An oil tank of 3 mm steel sheet needs a top edge to which its lid can be bolted and sealed. The lid carries a 22 kW motor with its pump hanging in the tank.

Datum: one outer corner of the tank, x along its length, y across.

- Tank outside: 490 x 395. The part is welded onto the walls' upper edges and must not stand out past them.
- The lid's M8 screws lie at x 15, 278, 376 and 475, each at y 15 and y 380. They pass a 16 mm lid and a 1.6 mm gasket gap.
- Pump, filters and a cleaning hand must pass inside. The lid's hole for the pump's bell housing, 256 across with its middle at x 160, y 236, comes within 31 of the tank's edge: keep at least 428 x 333 open, with a band no wider than 31.
- Weight on the lid: about 2.4 kN; starting torque 300 N·m; steady vibration.
- Warm hydraulic oil inside, paint outside.
- 40 a year.

Sheet of 3 mm can hold neither threads nor a gasket, so the tank gets a flat frame of 10 mm S235 plate, the same steel as its walls. Ten millimetres gives each M8 screw a thread of 1.25 diameters, tapped right through. It also stiffens the joint between the screws, which stand up to 365 apart across the ends; the seal there is to be tested.

The frame is 490 x 395 outside, flush with the tank, and 30 wide all round. That leaves an opening of 430 x 335 with 10 mm inner corners. The screws run along the middle of the band, 15 from the edge, so the gasket has rubber on both sides of every hole.

It is laser-cut in one piece. Four welded strips would waste less plate, but their joints would cross the sealing face and need grinding. The eight holes are drilled 6.8 mm wide, as the model shows them, and then tapped M8; at 8 mm they would be too wide to take the thread. They open into the tank, where the gasket cannot stop oil that creeps up the threads and out under the heads, so the screws go in with thread sealant.

CAD program (CadQuery, mm):

```python
"""Tank rim. The brief's datum, the tank's corner, lies at x 22, y 220; the underside, which is welded to the walls, lies on z = 0."""

import cadquery as cq

TANK_X = (22, 512)
TANK_Y = (220, 615)
TANK_RIM_T = 10
TANK_RIM_W = 30
TANK_SCREWS = [(x, y) for x in (37, 300, 398, 497) for y in (TANK_Y[0] + 15, TANK_Y[1] - 15)]  # clear of the motor's flange


def oblong(x0, x1, y0, y1, radius):
    """A plate of the rim's thickness with rounded corners."""
    return (
        cq.Workplane("XY")
        .moveTo((x0 + x1) / 2, (y0 + y1) / 2)
        .rect(x1 - x0, y1 - y0)
        .extrude(t)
        .edges("|Z")
        .fillet(radius)
    )


t = TANK_RIM_T
screw_hole = 6.8  # drilled for M8 and tapped right through, so the screws take thread sealant

rim = (
    oblong(*TANK_X, *TANK_Y, 2)
    .cut(oblong(TANK_X[0] + TANK_RIM_W, TANK_X[1] - TANK_RIM_W, TANK_Y[0] + TANK_RIM_W, TANK_Y[1] - TANK_RIM_W, 10))
    .cut(cq.Workplane("XY").pushPoints(TANK_SCREWS).circle(screw_hole / 2).extrude(t))
)

result = rim
```
